Belt and pulleys at the rear of a press cylinder need a cover. This part is its top, back and bottom; two flat end plates, each 1.5 mm thick, are welded on afterwards. Datum: the front face of the plate it fits over, rearward positive.

- Plate: 252.4 x 124.4 mm, 14 mm thick, painted. Four M4 threads in its top edge and four in its bottom edge, 78 mm apart, 6 mm behind the front face.
- The cover's mouth ends level with the front face.
- Inside: moving parts reach 58.5 mm above and below the middle and 55.3 mm to the rear.
- Seal: a sponge frame round the plate's back with a 30° ramp, which the mouth must climb without cutting it.
- Room outside: 280 x 145 x 70 mm.
- Splash and dust, IP54; removed for belt work.
- 200 a year.

It guards and seals but carries nothing, so 1.5 mm DC01 sheet is enough. At 200 a year a drawing die would not pay. The blank is laser-cut and folded twice, with a 1 mm inside radius.

The channel is 125 mm high inside, which leaves 0.3 mm a side round the plate for paint and weld distortion; the screws pull the sheet down. Belt and pulleys keep 4 mm above and below. At 60 mm deep, the back clears the rearmost moving part by 3.2 mm.

The channel is 253 mm long, so the welded end plates bring the cover to 256 mm and leave the same 0.3 mm at the plate's ends.

Eight 4.5 mm holes match the M4 threads, 6 mm from the mouth. The mouth's inner edge is bevelled by 0.8 mm at 30° on a belt grinder, the same angle as the sponge, so it slides up the ramp. It is painted after welding.

The model, in build123d:

```python
"""Hood. Top, back and bottom of the belt case, folded from one sheet; z = 0 is the outside of the back, and z runs forward to the mouth at z = 60, level with the plate's front face."""

import math
from build123d import *

CLEARANCE = {3: 3.4, 4: 4.5, 5: 5.5, 6: 6.6, 8: 9}  # ISO 273 medium
CASE_L, CASE_H, CASE_DEPTH = 256, 128, 60
SHEET, BEND_R = 1.5, 1
RAMP = 30
HOOD_BEVEL = 0.8
HOOD_BEVEL_L = HOOD_BEVEL / math.tan(math.radians(RAMP))
HOOD_SCREW = 4
HOOD_SCREW_BACK = 6
HOOD_SCREW_PITCH = 78
HOOD_SCREWS_X = [(k - 1.5) * HOOD_SCREW_PITCH for k in range(4)]

with BuildPart() as hood:
    with BuildSketch(Plane.YZ) as channel:
        Rectangle(CASE_H, CASE_DEPTH, align=(Align.CENTER, Align.MIN))
        with Locations((0, SHEET)):
            Rectangle(CASE_H - 2 * SHEET, CASE_DEPTH, align=(Align.CENTER, Align.MIN), mode=Mode.SUBTRACT)
        fillet(channel.vertices().group_by(Axis.Y)[1], BEND_R)
        fillet(channel.vertices().group_by(Axis.Y)[0], BEND_R + SHEET)
        with Locations((0, CASE_DEPTH)):
            Trapezoid(CASE_H - 2 * (SHEET - HOOD_BEVEL), HOOD_BEVEL_L, 90 - RAMP, rotation=180, align=(Align.CENTER, Align.MIN), mode=Mode.SUBTRACT)
    extrude(amount=CASE_L / 2 - SHEET, both=True)
    with Locations(Plane.XZ), Locations(*[(x, CASE_DEPTH - HOOD_SCREW_BACK) for x in HOOD_SCREWS_X]):
        Hole(CLEARANCE[HOOD_SCREW] / 2)

result = hood.part
```
